This part carries a 670 g mapping camera, lens down, between two upright formers of a survey drone, and must let the user take the camera out without tools. The formers' faces are 146 mm apart, each with a central slot of 20.3 x 2.3 mm through its 2 mm thickness, and two 2 mm rails stand underneath, 58 mm either side of the centreline. The camera's axis is 75 mm behind the front former's face; its body is 120 mm across the aircraft and 67 mm along it, its barrel is 58 mm in diameter and passes down through this part, and two 20 mm straps, 46 mm either side of the axis, go round camera and this part. At 3 g the load is 20 N, the side walls are 152 mm apart, and we build 2,000 aircraft a year.

The camera's ends lie right over the two rails, so most of the 20 N goes straight down, about 10 N to each rail, and a flat 2 mm plate is enough. It is laser-cut plywood, glued to formers and rails.

- **Outline:** 128 x 146 mm, so the edges overhang the rails' middles by 6 mm for glue. A 20 mm tab at each end enters its former.
- **Lens hole:** 66 mm, which leaves 4 mm all round the barrel as the camera is lowered in.
- **Strap slots:** four of 22 x 4 mm. Their inner edges line up with the camera's long sides, so the straps pull down close against the body and stop it sliding fore and aft.
- **Windows:** four of 36 x 20 mm with R6 corners, beyond the camera's footprint, take out wood that carries little.

CAD program (CadQuery, mm):

```python
"""Camera plate. x = 0 is the aircraft's centreline and z = 0 the plate's underside; y runs aft from the aircraft's nose, so the front former's face lies at y = 310."""

import cadquery as cq

PLY = 2
CAMERA_Y = 385
FORMER_Y = (308, 456)
TAB = 20
CAMERA = (120, 67, 45)
CAMERA_STRAP_X = 46
STRAP_W = 20

BETWEEN = (FORMER_Y[0] + PLY, FORMER_Y[1])

middle = cq.Workplane("XY", origin=(0, sum(BETWEEN) / 2, 0))
camera = cq.Workplane("XY", origin=(0, CAMERA_Y, 0))

plate = middle.box(CAMERA[0] + 8, BETWEEN[1] - BETWEEN[0], PLY, centered=(True, True, False))
tabs = middle.box(TAB, FORMER_Y[1] + PLY - FORMER_Y[0], PLY, centered=(True, True, False))

lens_hole = camera.circle(66 / 2).extrude(PLY)
strap_slots = (
    camera.rarray(2 * CAMERA_STRAP_X, CAMERA[1] + 4, 2, 2)
    .rect(STRAP_W + 2, 4)
    .extrude(PLY)
    .edges("|Z")
    .fillet(1)
)
windows = (
    middle.rarray(60, 114, 2, 2)
    .rect(36, 20)
    .extrude(PLY)
    .edges("|Z")
    .fillet(6)
)

result = plate.union(tabs).cut(lens_hole).cut(strap_slots).cut(windows)
```
